Could you design the stiffeners under the root of the palletizer's fixed arm? Two stand side by side, 50 mm either side of the arm's middle.

The arm is a steel hollow section, 200 wide, 100 high, 6 wall, welded square onto an upright root plate. Datum is the corner where the arm's underside meets that plate. The plate goes on 72 mm below the corner and is 200 wide there. The carriage that it is bolted to ends 27 mm below the corner, so the plate's last 45 mm have nothing behind them. The arm's underside is free for 500 mm outward. On one of the two, a 12 mm thick bracket arm lies on the root plate and is welded to the outer side, between 40 and 72 below the corner.

Payload and arm bend the root with about 4.0 kN m, which presses the underside against the plate, and this comes and goes with every case. Painted, indoors, 120 a year.

Without help the root weld takes 4.0 kN m over the arm's 100 mm of height, a couple of 40 kN. With stiffeners the push goes into the carriage at its lower edge, 27 mm below the corner, which makes that height 127 mm and brings the couple to about 31 kN. It can't go in any lower, as the plate's end stands free. I still use the full 72 mm, because a stiffener that ended at the carriage's edge would have its thin tip just where it presses hardest.

The shape is a triangle of 12 mm S235, laser cut and welded along both legs. It runs 270 mm out along the arm, nearly four times its height, so the force enters the 6 mm wall gradually. At the tips it ends in small blunt lands, 2.5 mm at the arm and 5 mm at the plate, because a knife edge would burn away in welding. The square corner is cut off at 45 degrees, 10 mm along each leg. The weld between arm and plate takes up about 6 mm of each leg there, and a sharp corner would ride on it and keep the stiffener from seating.

A 34 mm round hole sits 31 mm out and 26 mm down from the corner. It stays clear of the bracket arm's weld. Both stiffeners are the same piece.

The part in FreeCAD (millimetres):

```python
"""Lower gusset. From the corner of arm and root plate, x runs out along the arm and y runs down the plate."""

import FreeCAD as App
import Part
from FreeCAD import Vector

LAND = 10
ARM_H = 100
ARM_Z = 1901
ARM_BOTTOM = ARM_Z - ARM_H / 2
ROOT_Z0 = 1779
WEB_T = 12
LOWER_GUSSET_L = 270
WELD_CUT = 10  # off the square corner, which clears the weld between arm and root plate
WEB_HOLE = 34
WEB_HOLE_AT = (31, 26)


def gusset_outline(length, height, land=LAND):
    """A triangle with its square corner at the origin and blunt tips."""
    points = [(0, 0), (length, 0), (length, land / 2), (land, height), (0, height), (0, 0)]
    return Part.Face(Part.makePolygon([Vector(x, y, 0) for x, y in points]))


def holed_gusset(length, height):
    gusset = gusset_outline(length, height, LAND / 2).extrude(Vector(0, 0, WEB_T))
    corner = Vector(0, 0, WEB_T / 2)
    corner_edges = [e for e in gusset.Edges if e.CenterOfMass.distanceToPoint(corner) < 0.01]
    gusset = gusset.makeChamfer(WELD_CUT, corner_edges)
    hole = Part.makeCylinder(WEB_HOLE / 2, WEB_T + 2, Vector(*WEB_HOLE_AT, -1))
    return gusset.cut(hole)


def make_lower_gusset():
    return holed_gusset(LOWER_GUSSET_L, ARM_BOTTOM - ROOT_Z0)


result = make_lower_gusset()
Part.show(result)
```
